A hand-turned lock plate holds the tool on our changer. Design the hub that carries this plate and eight air plugs, and slides 0.175 mm along the wrist axis.

Heights from the plate's underside, R is radius. The steel plate is 4 thick, bore 48, with a 54 mm step 1.8 deep below; a washer, 49.6 to 53.4 across and 0.5 thick, lies in that step. Above, the robot body's 48 mm bore starts at 4.15 and ends at 7.65, the hub's upper stop, with the hub at rest against it. Below, the tool has a 56 mm recess with its floor at −2.8 once it is locked in and has drawn the hub down.

Plugs: 6.53 mm stems pressed in from below, 9.7 mm shoulders, R17, ±30/70/110/150°. Four M4 bolts enter 6.7 from above, R20.5, 10/90/190/270°. A 4 mm dowel from above, R15, 180°, stops rotation.

The plate pulls down with 805 N plus 45 N m. 500 a year.

The plate hangs on a narrow shoulder under its step, and bending loads one side of it, so I take 7075 instead of a softer aluminium. The shoulder is 53.6 mm across and stands out 2.85 mm from the 47.9 mm journal. Its 0.8 mm root radius ends at 49.5 mm, just inside the washer's bore.

Below the plate the rim widens to 55 mm and covers the step with a 0.2 mm gap. The face narrows to 50 mm with a bevel that leads into the tool's recess. It stands 2.5 mm below the plate, which leaves 0.3 mm to the recess floor.

The height comes to 10.15 mm, enough for M4 threads 7.2 mm deep that stay blind. Top, journal and shoulder are turned in one chucking and so run true to each other. The plug holes are 6.5 mm, for 0.03 mm of press.

The part in OpenSCAD (millimetres):

```openscad
// Hub. Z counts up from its lower face, which lies 2.5 below the plate's underside.

$fn = 180;

RUN_PLAY = 0.1;  // running faces take the hard coat, which closes a fit by 0.025 for each coated piece
SLIP = 0.03;
EDGE = 0.3;
LEAD_IN = 0.5;
POINT = 140;  // carbide drills
PITCH = [[2.5, 0.45], [3, 0.5], [4, 0.7], [5, 0.8], [6, 1]];
DOWEL_D = 4;
CENTRE_BORE = 18;
PLUG_R = 17;
PLUG_ANGLES = [30, 70, 110, 150, -150, -110, -70, -30];
STEM_D = 6.5;
PLATE_T = 4;
JOURNAL_D = 48;
STEP_DEPTH = 1.8;
END_PLAY = 0.15;
HUB_D = 55;
HUB_FACE_D = 50;
HUB_PROUD = 2.5;
HUB_BEVEL = 1.7;
HUB_MOUTH = 1;
HUB_DOWEL_R = 15;
HUB_DOWEL_ANGLE = 180;
RIM_GAP = 0.2;  // the rim only covers the plate's step
SHOULDER_D = 53.6;  // carries the plate
SHOULDER_ROOT = 0.8;
WASHER_T = 0.5;
HUB_PILOT = 3.5;  // the journal runs on into the robot body, and slides there
HUB_THREAD = 7.2;
HUB_DRILLED = 8.4;
HUB_SHOULDER = HUB_PROUD + STEP_DEPTH - WASHER_T;
HUB_H = HUB_PROUD + PLATE_T + END_PLAY + HUB_PILOT;
PULL_R = 20.5;
PULL_ANGLES = [10, 90, 190, 270];
PULL_THREAD = 4;
eps = 0.01;

// Mouths of holes on a circle, in a face that looks up.
module from_above(r, angles, z) {
    for (a = angles)
        rotate(a) translate([r, 0, z]) children();
}

module from_below(r, angles, z) {
    for (a = angles)
        rotate(a) translate([r, 0, z]) rotate([180, 0, 0]) children();
}

// A hole down from z = 0, with a drill's point and a chamfered mouth if asked for.
module hole(d, depth, point = 180, mouth = 0) {
    tip = point < 180 ? d / 2 / tan(point / 2) : 0;
    rotate_extrude()
        polygon([
            [0, eps],
            [d / 2 + (mouth > 0 ? mouth + eps : 0), eps],
            [d / 2, -mouth],
            [d / 2, -depth],
            [0, -depth - tip]
        ]);
}

module tapped(d, depth, drilled, point = POINT) {
    hole(d - lookup(d, PITCH), drilled, point);
    hole(d, depth);
}

journal = JOURNAL_D - RUN_PLAY;
skirt = HUB_PROUD - RIM_GAP;

// Half of the hub's section, as (radius, z).
module section() {
    polygon(concat(
        [
            [0, 0],
            [HUB_FACE_D / 2, 0],
            [HUB_D / 2, HUB_BEVEL],
            [HUB_D / 2, skirt],
            [SHOULDER_D / 2, skirt],
            [SHOULDER_D / 2, HUB_SHOULDER]
        ],
        [for (i = [0 : 12]) let (a = 270 - 90 * i / 12)
            [journal / 2 + SHOULDER_ROOT * (1 + cos(a)),
             HUB_SHOULDER + SHOULDER_ROOT * (1 + sin(a))]],
        [
            [journal / 2, HUB_H - LEAD_IN],
            [journal / 2 - LEAD_IN, HUB_H],
            [0, HUB_H]
        ]
    ));
}

module hub() {
    difference() {
        rotate_extrude() section();
        from_below(0, [0], 0)
            hole(CENTRE_BORE, HUB_H + eps, mouth = HUB_MOUTH);
        from_below(PLUG_R, PLUG_ANGLES, 0)
            hole(STEM_D, HUB_H + eps, mouth = EDGE);
        from_above(PULL_R, PULL_ANGLES, HUB_H)
            tapped(PULL_THREAD, HUB_THREAD, HUB_DRILLED);
        from_above(HUB_DOWEL_R, [HUB_DOWEL_ANGLE], HUB_H)
            hole(DOWEL_D + SLIP, HUB_H + eps, mouth = EDGE);
    }
}

hub();
```
